Two of these feet carry one end of a loaded graphite wafer boat, in the furnace and on the paddle that moves it.

Heights from the furnace support; sideways from the foot's middle, + outward, mm:
- Support: landing 13 wide and 42 long, centred at −5.
- Paddle: flat ledge at height 21, from −71.5 to +58.5.
- Two electrode ears, 2.5 ±0.01 thick, at ±13.5, heights 31 to 66, to be gripped.
- Next ears: flat faces at ±39.25, same heights.
- Two 8 mm rods across the ears at height 41, 22 apart, pulling 150 N each.
- Load: 115 N, or 230 N if the boat lands on two feet; the paddle may lift at a ledge's tip.
- The boat lengthens 8 mm when hot and must slide.
- Silane, ammonia plasma, hydrofluoric acid, 550 °C; no metal.
- 2,000 a year.

Support, ledge and ears stack up directly, so the foot is one piece milled from solid purified isostatic graphite, with no joint in the load path. The body is 78.5 mm wide and fills the space between the next ears. Two slots, 2.51 mm wide, take the gripped ears. They are open at the top and both ends, so a saw can pass through and the foot can slide on. The rods bend them shut.

The flange between ledge and ears is 10 mm thick. Its worst section is under the outer slot. With 230 N at the outer tip, 45 mm away, and no help from the rods, 230 x 45 / (42 x 10² / 6) = 15 MPa, against 58 MPa in bending.

The toe widens from its 13 mm sole to the flange, with flanks at 25° and 30° and 3.5 mm radii at the root, where a sharp corner would start a crack. The plain flat sole lets the boat slide as it grows.

CAD program (CadQuery, mm):

```python
"""Near foot. z = 0 is the middle of the ears' height, 48.5 mm above the furnace support."""

from math import atan2, degrees, radians, tan
import cadquery as cq

PLATE_T = 2.5
GAP = 11
PITCH = PLATE_T + GAP
NEAR, FAR = -1, 1
EDGE = 10
EAR_H = 35
ROW_STEP = 105
LOWER, UPPER = EAR_H / 2, EAR_H / 2 + ROW_STEP  # middles of the two rows of ears
ROD_STEP = 22
ROD_HOLE = 8.4
BLOCK_L = ROD_STEP + 2 * EDGE
SMALL_R = 2
FOOT_W = 6 * PITCH - PLATE_T
ROD_Z = {LOWER: EDGE - EAR_H / 2, UPPER: EAR_H / 2 - EDGE}
SLOT_W = PLATE_T + 0.01  # plates are picked for 0 to 0.02 of play; the rods bend the slot shut, with 30 N or more on its ear
FOOT_STATION = {NEAR: 10, FAR: 9}
FLANGE_X, FLANGE_W, FLANGE_T = 63.5, 130, 10
TOE_X, TOE_W, TOE_H, TOE_LAND = 130, 13, 21, 2.5
TOE_OUTER, TOE_INNER = 25, 30  # the flanks' angles from upright
TOE_R, TOE_CHAMFER = 3.5, 2
TOE_RUN_OUT = 2.5  # the chamfer ends in the cutter's cone
FOOT_H = FLANGE_T + TOE_H


def foot_outline(end):
    """Corners (x, z) of toe, then flange and body; +x is outward. The toes of both ends stand in line."""
    inner, toe = (x - FOOT_STATION[end] * PITCH for x in (FLANGE_X, TOE_X - TOE_W / 2))
    outer, side, top = inner + FLANGE_W, FOOT_W / 2, EAR_H / 2
    under, sole = -top - FLANGE_T, -top - FOOT_H
    return [(toe - (TOE_H - TOE_LAND) * tan(radians(TOE_INNER)), under), (toe, sole + TOE_LAND), (toe, sole),
            (toe + TOE_W, sole), (toe + TOE_W + TOE_H * tan(radians(TOE_OUTER)), under),
            (outer, under), (outer, -top), (side, -top), (side, top), (-side, top), (-side, -top), (inner, -top), (inner, under)]


def toe_lead(end):
    """The line beside the toe's inner flank that its chamfers follow; they run out under the flange."""
    root, land, sole = (cq.Vector(x - TOE_RUN_OUT + TOE_CHAMFER, z) for x, z in foot_outline(end)[:3])
    return [sole, land, root + (land - root).normalized() * (TOE_RUN_OUT + 1)]


end = NEAR

corners, lead = foot_outline(end), toe_lead(end)
toe_roots = [cq.selectors.NearestToPointSelector((x, 0, z)) for x, z in (corners[0], corners[4])]

piece = (
    cq.Workplane("XZ")
    .polyline(corners).close()
    .extrude(BLOCK_L / 2, both=True)
    .edges(toe_roots[0] + toe_roots[1]).fillet(TOE_R)
)
slots = cq.Workplane("XY").rarray(2 * PITCH, 1, 2, 1).box(SLOT_W, BLOCK_L, EAR_H)
piece = piece.cut(slots).faces(">Z").edges("|X").fillet(SMALL_R)

for start, stop in zip(lead, lead[1:]):
    middle, run = (start + stop) * 0.5, stop - start
    cut = (
        cq.Workplane("XZ", origin=(0, BLOCK_L / 2, 0))
        .moveTo(middle.x, middle.y)
        .slot2D(run.Length + 2 * TOE_RUN_OUT, 2 * TOE_RUN_OUT, degrees(atan2(run.y, run.x)))
        .extrude((TOE_CHAMFER + TOE_RUN_OUT) / 2, taper=45)
    )
    piece = piece.cut(cut).cut(cut.mirror("XZ"))

rods = (
    cq.Workplane("YZ", origin=(0, 0, ROD_Z[LOWER]))
    .rarray(ROD_STEP, 1, 2, 1)
    .circle(ROD_HOLE / 2)
    .extrude(FOOT_W / 2, both=True)
)

result = piece.cut(rods)
```
